This valve lets fuel out of a pumping element into the injection pipe and shuts when pumping ends. As it shuts it must take 40 to 60 mm³ back from the pipe, so that the nozzle closes sharply.

Heights are from the top of its hardened seat. The seat's 6 mm bore runs from 9 mm below to 0.7 mm below, then opens at 45 degrees to 7.4 mm at the top. Above is a 9 mm chamber. A spring, 8 mm outside and 5.8 mm inside, needs a face 2 mm up and presses with 30 N. A fixed stop stands 8.5 mm up; allow 2.5 mm of lift. Pressure reaches 1,100 bar, in diesel. We use 12,000 a year, eight in each pump.

The valve has two jobs in one bore: guide itself while fuel passes, then act as a small piston. The lower stem is 5.98 mm across with two flats, 4 mm apart, that let fuel by. Above them a full round collar remains. When the valve drops, the collar enters the bore 1.7 mm before the cone seats, and draws back 28.3 mm² x 1.7 mm = 48 mm³.

The 45 degree cone matches the seat. Full pipe pressure over 7.4 mm would press it down with 4.7 kN, about 320 MPa on the seat's ring, so I use hardened 100Cr6, ground on stem and cone.

The 8 mm head carries the spring at the height asked. A 5.4 mm spigot centres the spring and ends 6 mm up, 2.5 mm short of the stop. With 30 N on 28 mm² the valve opens at about 11 bar.

CAD program (CadQuery, mm):

```python
"""Delivery valve, nose up along z; the top of its seat is at z = 139."""

import cadquery as cq

VALVE_BORE = 6
VALVE_FLATS = 4
VALVE_COLLAR = 136.6
VALVE_HEAD = 141
VALVE_TOP = 145
VALVE_BOTTOM = 131

# A turned outline as (radius, height) corners.
outline = [
    (0, VALVE_BOTTOM),
    ((VALVE_BORE - 0.02) / 2, VALVE_BOTTOM),
    ((VALVE_BORE - 0.02) / 2, 138.29),
    (8 / 2, 139.3),
    (8 / 2, VALVE_HEAD),
    (5.4 / 2, VALVE_HEAD),
    (5.4 / 2, VALVE_TOP),
    (0, VALVE_TOP),
]
valve = cq.Workplane("XZ").polyline(outline).close().revolve(360, (0, 0, 0), (0, 1, 0))

# Two flats on the stem, below the collar
flat_depth = 4 - VALVE_FLATS / 2
flat_centre = VALVE_FLATS / 2 + flat_depth / 2
flats = (
    cq.Workplane("XY", origin=(0, 0, VALVE_BOTTOM))
    .pushPoints([(0, -flat_centre), (0, flat_centre)])
    .rect(8, flat_depth)
    .extrude(VALVE_COLLAR - VALVE_BOTTOM)
)

result = valve.cut(flats)
```
